- White outer skin round a vehicle's front end. 150 a year, indoors, knocked now and then.
- Datum: forward from the wheel axle, heights from the floor.
- Frame rim behind it: 616 wide, front face 423.5 forward, corners R155.5, from 25 to 55 high. M4 threads 40 high: on the front at 0 and ±142; on each side 166 and 264 forward, and 134 forward in a post flush with the rim. Bumper lead: left, 186 forward.
- A top plate lies at 216.5. Side panels end 145 forward, above 55.
- Corner lamps: 77 degrees by 28, centred 122 high. Sensors below: 16 to 35 degrees from the side, 33 high, centred at 81.5.
- Front openings: 102 x 46 at 135; 114 x 30 at 76; two of 40 x 16, 97 off centre, at 69.
- Left: stop-button notch, 72 wide, 243 forward, open above 172.
- Right: an aerial 206 forward, 128 high, behind a riveted plastic plate 96 x 48.

The skin wraps the whole front in one piece, so no seam crosses a lamp or a corner. I cut it from 1.5 mm DC01 as a flat blank, about 1,080 x 192 mm, with every opening in it. Then the two corners are rolled to 155 mm outside. Lamp and sensor openings take 61 mm of the height there, and the sheet would kink at their edges if they were empty. So their cut-outs, and that of the stop-button notch, which runs 9 mm into the left corner, stay in on small tabs until the rolling is done, and are then broken out and the edges dressed. This needs no press tool, which 150 a year wouldn't repay.

The skirt lies against the rim at the front and has 0.5 mm of play at each side. Its holes are 5.5 mm for M4 screws, so a weldment that is slightly out still fits.

Above 55 mm it stops at the side panels. Below, a tab runs on under each panel to 128 mm forward and reaches the last screw.

Steel would blind the aerial, so a 76 x 38 mm window is cut behind the plastic plate. The front openings keep about 20 mm of sheet between them, which holds the face flat. An 8 mm hole takes a grommet for the bumper's lead.

The part in CadQuery (millimetres):

```python
"""Front skirt."""

import math
import cadquery as cq


def both(x, y):
    """A place and its mirror image in x."""
    return [(x, y), (-x, y)]


def four(x, y, about=(0, 0)):
    return [(about[0] + i * x, about[1] + j * y) for j in (-1, 1) for i in (1, -1)]


WIDTH, LENGTH, CORNER = 620, 850, 155
SIDE, END = WIDTH / 2, LENGTH / 2
ARC_X, ARC_Y = SIDE - CORNER, END - CORNER
SKIN = 1.5
COVER_HOLE = 5.5
GROUND_CLEARANCE, BELT, SHOULDER = 25, 55, 218
SEAM, SEAM_GAP = 145, 0.5
PANEL_SCREW_Y = 134
GROMMET_HOLE = 8
LIGHT_Z, LIGHT_H, LIGHT_SPAN = 122, 28, 77
NOTCH_Z, NOTCH_H, NOTCH_FROM, NOTCH_TO = 81.5, 33, 16, 35  # degrees from the side
STOP_Y = -243
STOP_NOTCH_W, STOP_NOTCH_FLOOR, STOP_NOTCH_R = 72, 172, 12
WINDOW_W, WINDOW_H, WINDOW_Z = 102, 46, 135
RECESS_W = 114
RECESS_H = 30
RECESS_Z = 76
DOCK_W, DOCK_H, DOCK_R, DOCK_X, DOCK_Z = 40, 16, 4, 97, 69
RATING_Y = 206
RATING_Z = 128
RATING_RIVETS, RIVET_D = four(43, 19), 2.4
AERIAL_WINDOW = (76, 38)
BUMPER_Z = 40
BUMPER_END = 172
BUMPER_SCREW_X = 142
BUMPER_SCREW_Y = 264
BUMPER_LEAD_Y = 186
BLOCK_L = 44
BLOCK_Y = BUMPER_END - BLOCK_L / 2
BLOCK_SCREWS = 2 * (BLOCK_Y - PANEL_SCREW_Y)

FRONT_HOLES = [(x, BUMPER_Z) for x in (-BUMPER_SCREW_X, 0, BUMPER_SCREW_X)]
SIDE_HOLES = [(-BUMPER_SCREW_Y, BUMPER_Z)] + [(-BLOCK_Y + k * BLOCK_SCREWS / 2, BUMPER_Z) for k in (1, -1)]
SKIRT_TOP = SHOULDER - SKIN


def sector(center, inner, outer, start, end, z, height):
    """A block between two radii and two angles, centred on height z."""
    def at(radius, angle):
        a = math.radians(angle)
        return center[0] + radius * math.cos(a), center[1] + radius * math.sin(a)

    middle = (start + end) / 2
    return (
        cq.Workplane("XY", origin=(0, 0, z - height / 2))
        .moveTo(*at(inner, start))
        .lineTo(*at(outer, start))
        .threePointArc(at(outer, middle), at(outer, end))
        .lineTo(*at(inner, end))
        .threePointArc(at(inner, middle), at(inner, start))
        .close()
        .extrude(height)
    )


def stop_notch():
    """The notch of the stop button, seen from the side."""
    height = SKIRT_TOP - STOP_NOTCH_FLOOR
    return (
        cq.Workplane("YZ", origin=(SIDE - 5, STOP_Y, STOP_NOTCH_FLOOR + height / 2))
        .rect(STOP_NOTCH_W, height)
        .extrude(10)
        .edges("|X").edges("<Z")
        .fillet(STOP_NOTCH_R)
    )


def plain_skirt():
    tab = BUMPER_END - BLOCK_L
    skirt = (
        cq.Workplane("XY", origin=(0, 0, GROUND_CLEARANCE))
        .moveTo(SIDE, -tab)
        .lineTo(SIDE, -ARC_Y)
        .tangentArcPoint((ARC_X, -END), relative=False)
        .lineTo(-ARC_X, -END)
        .tangentArcPoint((-SIDE, -ARC_Y), relative=False)
        .lineTo(-SIDE, -tab)
        .lineTo(-SIDE + SKIN, -tab)
        .lineTo(-SIDE + SKIN, -ARC_Y)
        .tangentArcPoint((-ARC_X, -END + SKIN), relative=False)
        .lineTo(ARC_X, -END + SKIN)
        .tangentArcPoint((SIDE - SKIN, -ARC_Y), relative=False)
        .lineTo(SIDE - SKIN, -tab)
        .close()
        .extrude(SKIRT_TOP - GROUND_CLEARANCE)
    )

    # only a tab passes under the side panel
    skirt = skirt.cut(
        cq.Workplane("XY", origin=(0, 0, BELT - SEAM_GAP))
        .rect(2 * WIDTH, 2 * SEAM + SEAM_GAP)
        .extrude(SHOULDER)
    )

    for side, diagonal, notch in ((1, -45, -NOTCH_TO), (-1, -135, NOTCH_FROM - 180)):
        corner = (side * ARC_X, -ARC_Y)
        light = sector(corner, CORNER - 5, CORNER + 5, diagonal - LIGHT_SPAN / 2, diagonal + LIGHT_SPAN / 2, LIGHT_Z, LIGHT_H)
        pocket = sector(corner, CORNER - 5, CORNER + 5, notch, notch + NOTCH_TO - NOTCH_FROM, NOTCH_Z, NOTCH_H)
        skirt = skirt.cut(light).cut(pocket)

    skirt = skirt.cut(stop_notch())

    front_holes = cq.Workplane("XZ", origin=(0, -END, 0)).pushPoints(FRONT_HOLES).circle(COVER_HOLE / 2).extrude(-8)
    side_holes = cq.Workplane("YZ").pushPoints(SIDE_HOLES).circle(COVER_HOLE / 2).extrude(WIDTH, both=True)
    lead_hole = cq.Workplane("YZ", origin=(SIDE, -BUMPER_LEAD_Y, BUMPER_Z)).circle(GROMMET_HOLE / 2).extrude(-8)
    skirt = skirt.cut(front_holes).cut(side_holes).cut(lead_hole)

    # behind the grey plate
    plate = cq.Workplane("YZ", origin=(-SIDE, -RATING_Y, RATING_Z))
    aerial_window = plate.rect(*AERIAL_WINDOW).extrude(SKIN).edges("|X").fillet(6)
    rivets = plate.pushPoints(RATING_RIVETS).circle((RIVET_D + 0.1) / 2).extrude(8)
    return skirt.cut(aerial_window).cut(rivets)


def make_front_skirt():
    front = cq.Workplane("XZ", origin=(0, -END, 0))
    window = front.pushPoints([(0, WINDOW_Z)]).rect(WINDOW_W, WINDOW_H).extrude(-SKIN)
    recess = front.pushPoints([(0, RECESS_Z)]).rect(RECESS_W, RECESS_H).extrude(-SKIN)
    docks = front.pushPoints(both(DOCK_X, DOCK_Z)).rect(DOCK_W, DOCK_H).extrude(-SKIN).edges("|Y").fillet(DOCK_R)
    return plain_skirt().cut(window).cut(recess).cut(docks)


result = make_front_skirt()
```
